Each corner of a 450 g toy truck runs on an endless belt, driven from above. Datum: hub centre in the belt's middle plane, x along the truck, y up.

- Sprocket on the hub: 16 paddles, tips at radius 22.5, 13 mm wide, on a drum of radius 18.
- Rollers, 16 mm across, at (±41, -14.5), (±21, -35.8) and (0, -35.8). They stand in two rows, 12 to 18 mm either side of the middle plane. Round all wheels the taut path is 252.4 mm.
- Frame beams lie 10.2 to 11.3 mm from the middle plane and reach 3.5 mm from the roller centres.
- The ground is 47 mm below the hub.
- Pull: 3.6 N, without jumping a paddle. There is no tensioner.
- It must not wander off the rollers, and it is stretched on by hand.
- Carpet, gravel, water. 240,000 a year.

The road rollers end 43.8 mm below the hub, so 3.2 mm remains for the belt, which takes 3.1: a 1.1 mm web and 2 mm of tread. TPE stretches over the wheels, grips and moulds without curing.

The inside is 253.5 mm long, 1 mm more than the taut path, so it runs freely. Lugs at the paddles' 8.8 mm pitch come to 29 as the nearest whole number. They are steep and 4.2 mm high, almost down to the drum. To jump, the belt must stretch by 5 mm: at 5 MPa and 45 mm² that takes about 4.5 N, against a pull of 3.6 N.

Every second lug has low wings, 22.8 mm wide. They run between the roller rows with 0.6 mm each side and pass over the frame beams.

The ring is moulded on two plugs that meet in its middle plane, so lugs and wings need no split of their own. Four slides form the 33 rows of serrated tread blocks.

CAD program (build123d, mm):

```python
"""Belt."""

import math
from build123d import *

DRAFT = 1.0
SPROCKET_R = 22.5
ROLLER_D = 16
ROLLER_Z = 12
ROLLER_PITCH, ROLLER_DROP, IDLER_X, IDLER_DROP = 21, 35.8, 41, 14.5
ROLLERS = [(IDLER_X, -IDLER_DROP), (ROLLER_PITCH, -ROLLER_DROP), (0, -ROLLER_DROP), (-ROLLER_PITCH, -ROLLER_DROP), (-IDLER_X, -IDLER_DROP)]
BELT_W, BELT_WEB, BELT_BEAD, TREAD_H, TREAD_ROWS = 39, 1.1, 2.2, 2, 33
BOW_UPPER, BOW_LOWER = 130, 65  # inside radii of the belt's free runs: it is 1 mm longer than its taut path, and 5 mm too short to ride over the paddles
LUGS, LUG_H, LUG_HALF, GUIDE_H, GUIDE_HALF = 29, 4.2, 4.5, 2.7, ROLLER_Z - 0.6


def apex(a, ra, b, rb, side):
    """The point ra from a and rb from b, left (1) or right (-1) of the line from a to b."""
    d = math.dist(a, b)
    along = (d * d + ra * ra - rb * rb) / (2 * d)
    off, ux, uy = side * math.sqrt(ra * ra - along * along), (b[0] - a[0]) / d, (b[1] - a[1]) / d
    return a[0] + along * ux - off * uy, a[1] + along * uy + off * ux


def polar(r, angle, about=(0, 0)):
    return about[0] + r * math.cos(math.radians(angle)), about[1] + r * math.sin(math.radians(angle))


def bearing(a, b):
    return math.degrees(math.atan2(b[1] - a[1], b[0] - a[0]))


PLAN = Plane.XY
SIDE = Plane.XZ


def outline(points, r=0):
    area = sum(a[0] * b[1] - b[0] * a[1] for a, b in zip(points, [*points[1:], points[0]]))
    with BuildSketch() as sketch:
        Polygon(*(points if area > 0 else points[::-1]), align=None)
        if r:
            fillet(sketch.vertices(), r)
    return sketch.sketch


def oblong(x0, x1, y0, y1, r=0):
    return outline([(x0, y0), (x1, y0), (x1, y1), (x0, y1)], r)


def drafted(sketch, a, b, on=PLAN, draft=DRAFT, edge=0):
    """The sketch at height a, extruded to b: it narrows by the draft, and its far edge is rounded."""
    a, b = (-a, -b) if on is SIDE else (a, b)
    solids = []
    for face in sketch.faces():
        face = face if face.normal_at().Z > 0 else -face
        solid = Solid.extrude_taper(face, (0, 0, abs(b - a)), draft) if draft else Solid.extrude(face, (0, 0, abs(b - a)))
        if edge:
            solid = solid.fillet(edge, solid.faces().sort_by(Axis.Z)[-1].edges())
        solids.append(on.offset(a).location * (solid if b > a else solid.mirror(Plane.XY)))
    return solids


def belt_line(offset):
    """The belt's run, offset from its inside face: over the sprocket, bowed to each idler and road wheel, and flat below."""
    roller = ROLLER_D / 2
    wheels = [((0, 0), SPROCKET_R), (ROLLERS[0], roller), (ROLLERS[1], roller)]
    bows = [(apex(a, r - ra, b, r - rb, -1), r) for ((a, ra), (b, rb)), r in zip(zip(wheels, wheels[1:]), (BOW_UPPER, BOW_LOWER))]
    arcs = [wheels[0], bows[0], wheels[1], bows[1], wheels[2]]
    turns = [bearing(bows[i][0], wheels[k][0]) for i, k in ((0, 0), (0, 1), (1, 1), (1, 2))]
    turns = [180 - turns[0], *turns, -90]
    right = [[polar(r + offset, t, centre) for t in (t0, (t0 + t1) / 2, t1)] for (centre, r), t0, t1 in zip(arcs, turns, turns[1:])]
    left = [[(-x, y) for x, y in arc[::-1]] for arc in right[:0:-1]]
    return Wire([*(Edge.make_three_point_arc(*arc) for arc in right), Edge.make_line(right[-1][-1], left[0][0]), *(Edge.make_three_point_arc(*arc) for arc in left)])


def belt_stations(offset, count):
    """Planes at even steps round the belt, the first on top: x along the belt, y across it, z outward."""
    line = belt_line(offset)
    top = line.param_at_point((0, SPROCKET_R + offset, 0))
    for k in range(count):
        spot, along = line @ (t := (top + k / count) % 1), line % t
        out = along.cross(Vector(0, 0, 1))
        yield Plane(spot, x_dir=along, z_dir=out if out.dot(spot - Vector(0, -IDLER_DROP)) > 0 else -out)


def tread_block(y0, y1):
    """A block with a serrated leading edge."""
    teeth = max(round((y1 - y0) / 3), 1)
    step = (y1 - y0) / teeth
    return outline([(-1.1, y1), (-1.1, y0), *[(1.5 if k % 2 else 0.4, y0 + k * step / 2) for k in range(2 * teeth + 1)]])


half = BELT_W / 2
rows = [[(-14.5, -3), (3, 14.5)], [(-17.5, -14), (-6, 6), (14, 17.5)], [(-16.5, -13), (-9.5, -3.5), (3.5, 9.5), (13, 16.5)]]
with BuildPart() as belt:
    extrude(Face(belt_line(BELT_WEB)), half, both=True)
    for z in (-half, half - BELT_WEB):  # edge beads
        extrude(Face(belt_line(BELT_BEAD)).moved(Pos(0, 0, z)), BELT_WEB, dir=(0, 0, 1))
    extrude(Face(belt_line(0)), half, both=True, mode=Mode.SUBTRACT)
    blocks = [[solid for span in row for solid in drafted(tread_block(*span), -0.5, TREAD_H, draft=0)] for row in rows]
    step = drafted(oblong(-2.9, -1.9, -half + 0.6, half - 0.6), -0.6, 0.5, draft=0)
    notches = [solid for y in (-half, half - 2.2) for solid in drafted(oblong(-2.3, 1, y, y + 2.2), -0.4, TREAD_H - 0.1, draft=0)]
    add([place.location * solid for k, place in enumerate(belt_stations(BELT_WEB, TREAD_ROWS)) for solid in blocks[k % len(rows)] + step + notches * (k % len(rows) == 0)])
    lug, guide = [drafted(outline([(-root, 0.4), (root, 0.4), (tip, -high), (-tip, -high)]), -reach, reach, SIDE, 0)
                  for root, tip, high, reach in ((1.2, 0.75, LUG_H, LUG_HALF), (0.8, 0.5, GUIDE_H, GUIDE_HALF))]
    # steep drive lugs; every second one has wings that guide the belt between the rollers
    add([place.location * solid for k, place in enumerate(belt_stations(0, LUGS)) for solid in lug + guide * (k % 2)])

result = belt.part
```
